This is the lower end of a trolley's folding handle. It swings on an 8 mm pin in two plastic bushes (10 mm outside, 8 mm long each), between friction linings 24 mm across whose backs are 20 mm apart and must turn with it. Above it stands the handle tube, 28.575 mm outside with a 1.4 mm wall; the tube starts 15 mm from the hinge axis, and a 12 mm high collar clamps it round its end, where it has a slit 4.5 mm wide and 34 mm long in its right side. The foot must stop the handle at 28.5 degrees back and 61.5 degrees forward of upright, against a level floor 12.5 mm below the hinge axis that bears from 9.5 mm outward, to 18 mm in front and 21 mm behind. Parked back, the handle takes 200 N downward, 718 mm up the stem, which is 68.5 N m at the hinge. Yearly quantity: 20.

Two flats on the foot do the stopping. Each lies 12.5 mm from the hinge axis, like the floor, and they are 90 degrees apart, so each comes down flat at its end of the swing. The heel, for the parked handle, is 20 mm long and the toe 17 mm. Under 68.5 N m the heel bears about 15 mm out with 4.6 kN. Over 20 x 10.5 mm that is 22 MPa, which 6061 takes without marking.

The spigot is turned first and the eye is milled from the same bar's end, so there is no joint at the hinge. The spigot is 25.55 mm in diameter, 0.2 mm under the tube's bore, so that the slit tube closes on it, and 70 mm long to support the tube well past the slit. It is bored out to 18 mm for lightness, but the lowest 20 mm stays solid. Where the bore ends, the stress is 53 MPa at most. A blind 3 mm hole in its side takes a pin that stands in the tube's slit, so the handle cannot turn round on the foot if the clamp slips.

The part in build123d (millimetres):

```python
"""Stem foot. Origin: the hinge; z runs up the stem, x to the rear. Its heel lies flat on the level floor under the hinge when the handle is parked, its toe at the other end of the swing."""

import math
from build123d import *

LEAN = 28.5
HANDLE_RANGE = 90
PRESS = 0.02  # the key pin's hole is so much under size
BUSH_D = 10
FOOT_EYE = 12.5
FOOT_W = 20
FOOT_HEEL = 20
FOOT_TOE = 17
FOOT_TOP = 15
FOOT_SPIGOT, FOOT_SPIGOT_L, FOOT_HOLLOW, FOOT_RUN_OUT = 25.55, 70, 18, 0.5
KEY_PIN = 3
KEY_PIN_DEPTH = 8
COLLAR_H = 12
DOWN = (Align.CENTER, Align.CENTER, Align.MAX)
Y = Vector(0, 1, 0)


def at(origin, z, x=None):
    """A place whose own z points the given way."""
    return Plane(origin, x_dir=x, z_dir=z).location


def polar(radius, angle):
    return radius * math.cos(math.radians(angle)), radius * math.sin(math.radians(angle))


def hole(d, depth, lead=0):
    """A plain hole down from each current place, with a lead-in."""
    Cylinder(d / 2, depth, align=DOWN, mode=Mode.SUBTRACT)
    if lead:
        Cone(d / 2, d / 2 + lead, lead, align=DOWN, mode=Mode.SUBTRACT)


def half_section(*corners):
    """Half of a turned piece's section, from its corners (diameter, z); a third figure is that corner's chamfer."""
    with BuildSketch(Plane.XZ) as section:
        Polygon(*[(c[0] / 2, c[1]) for c in corners], align=None)
        for c in corners:
            if len(c) > 2:
                chamfer(section.vertices().sort_by_distance((c[0] / 2, c[1], 0))[0], c[2])
    return section.sketch


heel_at, toe_at = Vector(polar(FOOT_EYE, LEAN - 90)), Vector(polar(FOOT_EYE, LEAN - 90 - HANDLE_RANGE))
heel, toe = heel_at + Vector(polar(FOOT_HEEL, LEAN)), toe_at + Vector(polar(FOOT_TOE, LEAN + 180 - HANDLE_RANGE))
with BuildPart() as foot:
    with BuildSketch(Plane.XZ):
        Polygon(heel_at, heel, (heel.X, FOOT_TOP), (toe.X, FOOT_TOP), toe, toe_at, align=None)
        Circle(FOOT_EYE)
        Circle(BUSH_D / 2, mode=Mode.SUBTRACT)
    extrude(amount=FOOT_W / 2, both=True)
    top = FOOT_TOP + FOOT_SPIGOT_L
    revolve(half_section((0, FOOT_TOP), (FOOT_SPIGOT, FOOT_TOP), (FOOT_SPIGOT, top, 1), (0, top)), Axis.Z)
    with Locations(*[(0, side * (FOOT_W + FOOT_SPIGOT) / 2, FOOT_TOP) for side in (-1, 1)]):
        Box(FOOT_SPIGOT, FOOT_SPIGOT, 2 * FOOT_RUN_OUT, mode=Mode.SUBTRACT)
    with Locations((0, 0, top)):
        hole(FOOT_HOLLOW, FOOT_SPIGOT_L - 20)
    with Locations(at((0, FOOT_SPIGOT / 2, FOOT_TOP + COLLAR_H / 2), Y)):
        hole(KEY_PIN - PRESS, KEY_PIN_DEPTH)  # for the key pin that lies in the stem's slit

result = foot.part
```
